- Holds a 35 mm top-hat rail with a breaker and other switchgear off a mounting plate, so that they can be worked through a window in the cabinet's cover.
- Datum: the mounting plate's face and, on the rail's centre line, the point midway between its two screws; x along the rail, which runs from x = -48 to +64.
- The cover's inside is 100.4 mm from the plate. The units' fronts stand 68 mm above the rail's base and should come about 3 mm short of the cover.
- Rail screws: M4 at x = ±35, on the centre line, put in from the front.
- M4 nuts in the plate at x = ±35, 34 mm to each side of the centre line.
- Free length on the plate: x = -49 to +53.
- Load: 0.6 kg of units, and a thumb on their levers.
- Vented cabinet: a fan draws kitchen air in through a filter, and it leaves by louvres that shed spray.
- 500 a year.

The height follows from the cover: 100.4 − 68 − 3 = 29.4 mm, so I make it 29.5. A hat section does this in one piece. It has a 50 mm wide top for the rail, two legs, and two 16 mm feet that turn outward, where a hex key reaches their screws from the front before the units are clipped on.

The kitchen's air brings damp but no spray, and for that galvanised steel is enough: on sheet this thin the zinc protects the cut edges too. At 1.5 mm it is stiff enough for 0.6 kg and a thumb. The rail bears on the top between the legs, so it is the top that bends: say 30 N across a lever's tip, 76 mm above it, gives 30 × 76 = 2280 N mm, half to each side. Over 50 mm of the top's length that is 1140 / (50 × 1.5² / 6) = 61 MPa, and the sheet yields at about 200 MPa. The piece is laser cut and takes four bends.

It is 94 mm long and stays inside the free length. The top has two 5.4 mm holes for pressed-in M4 nuts, because nobody can hold a loose nut under the bridge once it is screwed down. The feet have 4.5 mm holes over the plate's nuts.

CAD program (FreeCAD, mm):

```python
"""Rail bridge."""

import FreeCAD as App
import Part
from FreeCAD import Vector


def corners(x, y):
    return [(-x, -y), (x, -y), (x, y), (-x, y)]


SHEET = 1.5
CLEAR = {3: 3.4, 4: 4.5, 5: 5.5, 6: 6.6}
CLINCH_HOLE = 5.4
DIN_SCREWS = ((-35, 0), (35, 0))
BRIDGE_L, BRIDGE_W, BRIDGE_H, BRIDGE_FOOT, BRIDGE_SCREWS = 94, 50, 29.5, 16, corners(35, 34)  # it lifts the rail, so that the units' fronts close the cover's window


def edges_at(shape, points):
    """Edges along x that run through the points (y, z), on both sides."""
    return [
        e for e in shape.Edges
        if abs(e.Length - BRIDGE_L) < 1e-6 and abs(e.CenterOfMass.x) < 1e-6
        and any(abs(abs(e.CenterOfMass.y) - y) < 1e-6 and abs(e.CenterOfMass.z - z) < 1e-6 for y, z in points)
    ]


half = [(BRIDGE_W / 2, BRIDGE_H), (BRIDGE_W / 2, SHEET), (BRIDGE_W / 2 + BRIDGE_FOOT, SHEET)]
inner = [(BRIDGE_W / 2 - SHEET, BRIDGE_H - SHEET), (BRIDGE_W / 2 - SHEET, 0), (BRIDGE_W / 2 + BRIDGE_FOOT, 0)]

section = [(-y, z) for y, z in half[::-1]] + half + inner[::-1] + [(-y, z) for y, z in inner]
points = [Vector(-BRIDGE_L / 2, y, z) for y, z in section]
bridge = Part.Face(Part.makePolygon(points + points[:1])).extrude(Vector(BRIDGE_L, 0, 0))

# bends: one sheet thickness inside, two outside
bridge = bridge.makeFillet(SHEET, edges_at(bridge, [half[1], inner[0]]))
bridge = bridge.makeFillet(2 * SHEET, edges_at(bridge, [half[0], inner[1]]))

holes = [Part.makeCylinder(CLINCH_HOLE / 2, BRIDGE_H + 2, Vector(x, y, -1)) for x, y in DIN_SCREWS]
holes += [Part.makeCylinder(CLEAR[4] / 2, BRIDGE_H + 2, Vector(x, y, -1)) for x, y in BRIDGE_SCREWS]
bridge = bridge.cut(holes)

result = bridge
Part.show(result)
```
